When a stone gets into the track of our dredging crawler, the idler's fork yields backward against a die spring. Something has to end that movement after 20 mm, before the spring goes solid, and keep the spring from buckling sideways.

Measure from the face of the fixed spring seat, along the spring. The spring is 50 mm outside and 25.5 mm inside, and 155 mm long as fitted. The fork's steel cross-piece begins at 155 mm, is 20 mm thick and has a 25.4 mm hole. An M20 screw runs through the whole stack on the same axis, and its head bears on the far face of the cross-piece. The seat's bore is 21 mm. At the stop, allow 10 kN beyond what the spring carries. The place is wet and silty. Yearly need: 120.

One length of tube can both guide the spring and act as the stop. The bore must pass an M20 screw and the outside must enter a 25.5 mm spring, so 25 x 2 mm tube suits: 21 mm inside, with 0.25 mm of room to the spring all round.

Its free end has to stand 20 mm off the seat, so it starts at 20 mm. It runs on to 172 mm, which makes it 152 mm long. That puts 17 mm inside the cross-piece and leaves 3 mm at the far face as a recess for the weld.

The tube's section is 145 mm², so 10 kN gives 69 MPa, and S235 is enough. The seat's bore equals the tube's, so the whole end face lands on steel. The piece is sawn square and deburred, with nothing else to machine.

The model, in OpenSCAD:

```openscad
// Stop sleeve. z = 0 is its free end, 20 mm from the face of the spring seat; z points to the cross-piece.

$fn = 96;

BRIDGE_T = 20;
RECOIL = 20;
SPRING_L = 155;
STOP_SLEEVE = [25, 2];  // diameter, wall
eps = 0.01;

module pipe(d, wall, length) {
    difference() {
        cylinder(d = d, h = length);
        translate([0, 0, -eps])
            cylinder(d = d - 2 * wall, h = length + 2 * eps);
    }
}

pipe(STOP_SLEEVE[0], STOP_SLEEVE[1], SPRING_L - RECOIL + BRIDGE_T - 3);
```
